- Closes the rear of a binocular's prism housing and carries the eyepiece.
- Datum: the housing's rear face and the hinge axis; x toward the objective, mm.
- Body outline: arcs of radius 24 round (38.8, 0) and (81, 0), 45.1 round (59.9, 0), and 32 at the crown.
- The housing has a milled mouth 2.7 inside that outline and 1.5 deep, ending on a ledge.
- Eyepiece: thread M36 x 0.75 at (38.8, 0), under a 42 mm shoulder; about 0.2 kg, so 60 N in a 30 g knock.
- Refitting may move the eyepiece by 0.05 at most.
- M2.5 screws at (67, −18.9), (34.2, 26.4), (92.2, 23.6), with 2.1 mm heads on 0.5 mm sealing washers.
- Adjusting screws must be reached at (84, 29) and (43.1, 32.6), and these openings plugged with M3 screws.
- Foam gasket, 1.5 thick, to be squeezed to 1.0.
- A spring strap inside reaches to 0.9 below the datum.
- 3,000 a year.

The eyepiece's place depends on the cover's, so the cover needs a locating edge and a hard stop. I die-cast it in A380, mill the lip, drill and tap, then paint with the lip and the threads masked: a coat of 0.03 mm would already fill the lip's gap in the mouth.

The lip is 0.025 mm smaller all round than the housing's mouth, so it can slide by the 0.05 mm allowed. But it can also turn by 0.1 degree, and the eyepiece then moves by up to 0.09 mm, which is too much. So the cover must be pushed against the straight side of the mouth, at y = −21.3, while its screws are tightened: it then can't turn, and at most 0.05 mm is left. The lip bears on the ledge 1.5 mm down, and the flange stands 1 mm off the rear face. So the screws tighten metal on metal and the gasket is always squeezed to 1 mm.

The outer face is 5 mm above the datum. The inside is hollowed to 2.2 mm above it; a solid lip would strike the strap. A boss stays round the M36 thread to keep its full 5 mm of length. The rim stays solid too, under the three screws, whose 2.6 mm counterbores sink head and washer flush.

Two M3 holes give a key access to the adjusting screws. The flange overhangs the body by 0.5 mm, with 2 degrees of draft and a rounded edge.

The model, in FreeCAD:

```python
"""Right cover."""

import FreeCAD as App
import Part
from FreeCAD import Vector
from math import acos, atan2, cos, degrees, dist, hypot, radians, sin, tan

RUN = 0.05  # play of the lip in the housing's mouth, from side to side
REAR_SHIFT, FRONT_SHIFT = 34, 25
SHIFT = hypot(REAR_SHIFT, FRONT_SHIFT)
OBJECTIVE = (81, 0)
EYE = (OBJECTIVE[0] - SHIFT, 0)
CENTRE = (OBJECTIVE[0] - SHIFT / 2, 0)
POCKET_DRAFT = 3
LOBE_R, CROWN_R, CROWN_ANGLE = 24, 32, 100
REGISTER, REGISTER_DEPTH = 2.7, 1.5  # inset and depth of the milled mouth that locates the cover
COVER_T = 5
COVER_OVER = 0.5
GASKET_GAP = 1
COVER_LIP = REGISTER + RUN / 2  # inset of the milled lip that enters the housing
BOSSES = [(67, -18.9), (34.2, 26.4), (92.2, 23.6)]
SCREW_CLEAR = 2.9
HEAD_D = 6.3
HEAD_DEPTH = 2.6
COVER_POCKET = 2.2
COVER_RIM = 10
PORTS = [(84, 29), (43.1, 32.6)]
PORT_D = 3
SLEEVE_D = 42
SLEEVE_THREAD_D = 36


def polar(centre, radius, angle):
    return centre[0] + radius * cos(radians(angle)), centre[1] + radius * sin(radians(angle))


def body_outline(inset, z):
    """The pear-shaped body outline at height z, moved inward by the inset."""
    back_r = LOBE_R + SHIFT / 2
    crown = polar(CENTRE, back_r - CROWN_R, CROWN_ANGLE)
    flank = degrees(atan2(crown[1], crown[0] - EYE[0]) + acos((LOBE_R - CROWN_R) / dist(crown, EYE)))
    lobe, back, top = LOBE_R - inset, back_r - inset, CROWN_R - inset
    up = Vector(0, 0, 1)
    return Part.Wire([
        Part.makeCircle(lobe, Vector(*OBJECTIVE, z), up, 270, 360),
        Part.makeCircle(back, Vector(*CENTRE, z), up, 0, CROWN_ANGLE),
        Part.makeCircle(top, Vector(*crown, z), up, CROWN_ANGLE, flank),
        Part.makeLine(Vector(*polar(crown, top, flank), z), Vector(*polar(EYE, lobe, flank), z)),
        Part.makeCircle(lobe, Vector(*EYE, z), up, flank, 270),
        Part.makeLine(Vector(*polar(EYE, lobe, 270), z), Vector(*polar(OBJECTIVE, lobe, 270), z)),
    ])


def drafted_body(inset, z1, z2, draft, radius):
    """The body outline from z1 up to z2, narrowing by the draft angle, with its top edge rounded."""
    top_inset = inset + (z2 - z1) * tan(radians(draft))
    body = Part.makeLoft([body_outline(inset, z1), body_outline(top_inset, z2)], True, True)
    top_edges = [e for e in body.Edges if all(abs(v.Z - z2) < 1e-5 for v in e.Vertexes)]
    return body.makeFillet(radius, top_edges)


def bore(centre, diameter, z):
    """A cylinder from height z up to the outer face of the cover."""
    return Part.makeCylinder(diameter / 2, COVER_T - z, Vector(*centre, z))


# The hollow inside the lip, round the boss for the eyepiece
bottom = -REGISTER_DEPTH - 1
eye_boss = Part.makeCone(SLEEVE_D / 2, SLEEVE_D / 2 + 0.2, COVER_POCKET, Vector(*EYE, 0))
eye_recess = Part.makeCone(
    SLEEVE_THREAD_D / 2 + 0.7, SLEEVE_THREAD_D / 2 + 0.5, -bottom, Vector(*EYE, bottom)
)
cover_pocket = (
    drafted_body(COVER_RIM, bottom, COVER_POCKET, POCKET_DRAFT, 1)
    .cut(eye_boss)
    .fuse(eye_recess)
    .removeSplitter()
)

cover_plate = drafted_body(-COVER_OVER, GASKET_GAP, COVER_T, 2, 1.2)

lip = Part.Face(body_outline(COVER_LIP, -REGISTER_DEPTH)).extrude(
    Vector(0, 0, REGISTER_DEPTH + GASKET_GAP)
)

holes = [bore(EYE, SLEEVE_THREAD_D, bottom)]
for boss in BOSSES:
    holes.append(bore(boss, SCREW_CLEAR, bottom))
    holes.append(bore(boss, HEAD_D, COVER_T - HEAD_DEPTH))
for port in PORTS:
    holes.append(bore(port, PORT_D, bottom))

cover = cover_plate.fuse(lip).cut(cover_pocket)
for hole in holes:
    cover = cover.cut(hole)

result = cover.removeSplitter()
Part.show(result)
```
